- Covers the belt drive on the left of a robot's upper arm and the cables on the right. Two per robot, 1,200 a year.
- Each side has a flat face to sit on. Its edge has two round ends of 62 mm radius, 151 mm apart, joined by slightly hollow sides of 900 mm radius.
- Datum: the centre of one end, which is the elbow axis; the line to the other end gives the direction. Four M4 threads lie at −7 and 140 mm along and ±56 mm across, 10 mm deep.
- What stands on the faces: belt and pulleys up to 22 mm high on the left, a cable tie up to 27 mm on the right.
- The arm enters machine doors, so nothing may stand more than 50 mm off the face.
- Fitters remove it often. Indoor use, some dust, knocks from cartons.

At 1,200 a year a mould pays, and ABS takes knocks. The face's outline is symmetrical about its long line, and so are the screws, so one shape fits both sides and one mould is enough.

The cover is a dish 31 mm deep with 2.5 mm walls. Its roof is 28.5 mm above the face inside, which clears the cable tie by 1.5 mm. The sides have 1.5° of draft, and the top edge is rounded to 10 mm so that it doesn't catch on cartons.

The screws sit close to the edge, in wells that bring their heads down to 23 mm above the face. Below each head a solid boss runs to the rim, so tightening presses on a column and not on the thin roof. An M4 × 30 screw then reaches about 7 mm into the metal.

The screws' centres are only 5.3 to 5.6 mm from the rim, so their wells cut into the rounded edge. A closed well would leave a lip there that thins from 0.6 mm or less to nothing, which won't mould cleanly. Each well is therefore open to the side, down to its seat at 23 mm. The screws are M4 × 30 button heads: at 2.2 mm high, they stay below the round, where cap heads would stand up to 0.4 mm out of it and could catch a carton.

CAD program (CadQuery, mm):

```python
"""Elbow cover."""

import math
import cadquery as cq

MOULD_DRAFT = 1.5
CLEARANCE = {3: 3.4, 4: 4.5, 5: 5.5, 6: 6.6, 8: 9, 12: 13.5}
COUNTERBORE = {3: 6.5, 4: 8, 5: 10, 6: 11}
ELBOW_LOBE = 62
ELBOW_PITCH = 151
ELBOW_WAIST = 900
ELBOW_COVER = 31
ELBOW_COVER_SCREWS = [(a, b) for a in (-7, 140) for b in (-56, 56)]


def kidney(r, pitch, waist):
    """Two lobes along x, joined by hollow arcs."""
    half = math.sqrt((r + waist) ** 2 - (pitch / 2) ** 2)
    a, b = pitch / 2 * r / (r + waist), half * r / (r + waist)
    return (
        cq.Workplane("XY")
        .moveTo(a, b)
        .threePointArc((-r, 0), (a, -b))
        .threePointArc((pitch / 2, waist - half), (pitch - a, -b))
        .threePointArc((pitch + r, 0), (pitch - a, b))
        .threePointArc((pitch / 2, half - waist), (a, b))
        .close()
    )


def turned(points, spot):
    """A half section (radius, height), revolved about the upright axis through the spot."""
    return (
        cq.Workplane("XZ", origin=(*spot, 0))
        .polyline(points)
        .close()
        .revolve(360, (0, 0, 0), (0, 1, 0))
    )


def add_boss(spot, size, seat):
    """What stands inside a cover round its screw."""
    well = COUNTERBORE[size] / 2 + 0.2
    return turned([(0, 0), (well + 0.2, 0), (well + 0.5, seat - 2), (well + 1.6, seat - 1.8), (well + 2.6, 60), (0, 60)], spot)


def add_well(spot, size, seat):
    """The screw's hole, and the well in which its head sinks."""
    well, hole = COUNTERBORE[size] / 2 + 0.2, CLEARANCE[size] / 2
    return turned([(0, 0), (hole, 0), (hole + seat / 100, seat), (well, seat), (well + 1, 60), (0, 60)], spot)


def dished(shape, deep, edge):
    return shape.extrude(deep, taper=MOULD_DRAFT).faces(">Z").edges().fillet(edge)


def make_elbow_cover():
    wall, size, seat = 2.5, 4, 23
    skin, room = (dished(kidney(ELBOW_LOBE - w, ELBOW_PITCH, ELBOW_WAIST + w), ELBOW_COVER - w, 10 - w) for w in (0, wall))
    for spot in ELBOW_COVER_SCREWS:
        room = room.cut(add_boss(spot, size, seat))
    shell = skin.cut(room)

    half = COUNTERBORE[size] / 2
    for x, y in ELBOW_COVER_SCREWS:
        shell = shell.cut(add_well((x, y), size, seat))
        # the wells are open to the side, as a lip there would thin to nothing; they take button heads
        opening = (
            cq.Workplane("XZ", origin=(0, y, 0))
            .polyline([(x - half, seat), (x + half, seat), (x + half + 1, 60), (x - half - 1, 60)])
            .close()
            .extrude(-0.2 * y)
        )
        shell = shell.cut(opening)
    return shell


result = make_elbow_cover()
```
